Four of these hold a robot's middle deck above its base plate.
- Base plate's top to deck's underside: 131 mm.
- Below: an M8 x 16 screw comes up through the 4 mm base plate, in a 9 mm hole.
- Above: the next pillar's M8 stud, 15 mm long, comes down through the 3 mm deck, also in a 9 mm hole.
- Load: up to 200 N of pull, since suspension springs push the deck up and the mast tips it.
- A battery shelf's side passes 11.5 mm from the pillar's axis.
- The pillar must be held from turning while either end is tightened.
- Damp air near the floor. 800 a year.

Strength hardly matters: 200 N on an M8 thread's core is about 6 MPa. What counts is equal length, square ends and something to hold.

Hexagon bar brings its own spanner flats, so the pillar is sawn from 14 mm bar in free-cutting steel, faced to 131 mm and zinc-plated. 14 mm leaves 3 mm of wall round the M8 thread and a 2.5 mm ledge round the 9 mm holes. Its corners reach 8.1 mm from the axis, clear of the shelf at 11.5 mm.

Screw and stud each enter by 12 mm. Both ends are tapped 16 mm deep, so neither bottoms before the joint is tight. The tapping holes run 4 mm deeper for the tap's lead. Both ends are alike, so a pillar can't be fitted upside down.

CAD program (build123d, mm):

```python
"""Lower pillar."""

from build123d import *

PLATE_T = 4
CHASSIS_Z = 20
DECK_Z = 155
PILLAR_AF = 14
PILLAR_TAP = 16
PILLAR_STUD = 15
CHASSIS_TOP = CHASSIS_Z + PLATE_T
ON_FLOOR = (Align.CENTER, Align.CENTER, Align.MIN)
UP = (0, 0, 1)
DOWN = (0, 0, -1)
ARC = "arc"


def drill(at, along, d, depth):
    """A round hole in the part that is being built."""
    with Locations(Plane(at, z_dir=along)):
        Cylinder(d / 2, depth, align=ON_FLOOR, mode=Mode.SUBTRACT)


def contour(profile):
    """The edges of a turned profile, x along the axis and y the radius."""
    edges, way = [], Vector(0, 1)
    for a, b in zip(profile, profile[1:]):
        edges.append(Edge.make_tangent_arc(a[:2], way, b[:2]) if ARC in b else Edge.make_line(a[:2], b[:2]))
        way = edges[-1] % 1
    return edges


def turned(profile, axis=Axis.Z):
    plane = Plane.XY if axis == Axis.X else Plane.ZX
    revolve(plane * Face(Wire([*contour(profile), Edge.make_line(profile[-1][:2], profile[0][:2])])), axis)


LOWER_PILLAR_L = DECK_Z - CHASSIS_TOP
STUD_RELIEF = (6.2, 2.5)
length = LOWER_PILLAR_L
stud = False

with BuildPart() as part:
    with BuildSketch():
        RegularPolygon(PILLAR_AF / 2, 6, major_radius=False)
    extrude(amount=length)
    for z, way in [(length, DOWN)] + ([] if stud else [(0, UP)]):
        drill((0, 0, z), way, 8, PILLAR_TAP)
        drill((0, 0, z), way, 6.8, PILLAR_TAP + 4)
    if stud:
        turned([(-PILLAR_STUD, 0), (-PILLAR_STUD, 3), (1 - PILLAR_STUD, 4), (-STUD_RELIEF[1], 4), (-STUD_RELIEF[1], STUD_RELIEF[0] / 2), (0, STUD_RELIEF[0] / 2), (0, 0)])

result = part.part
```
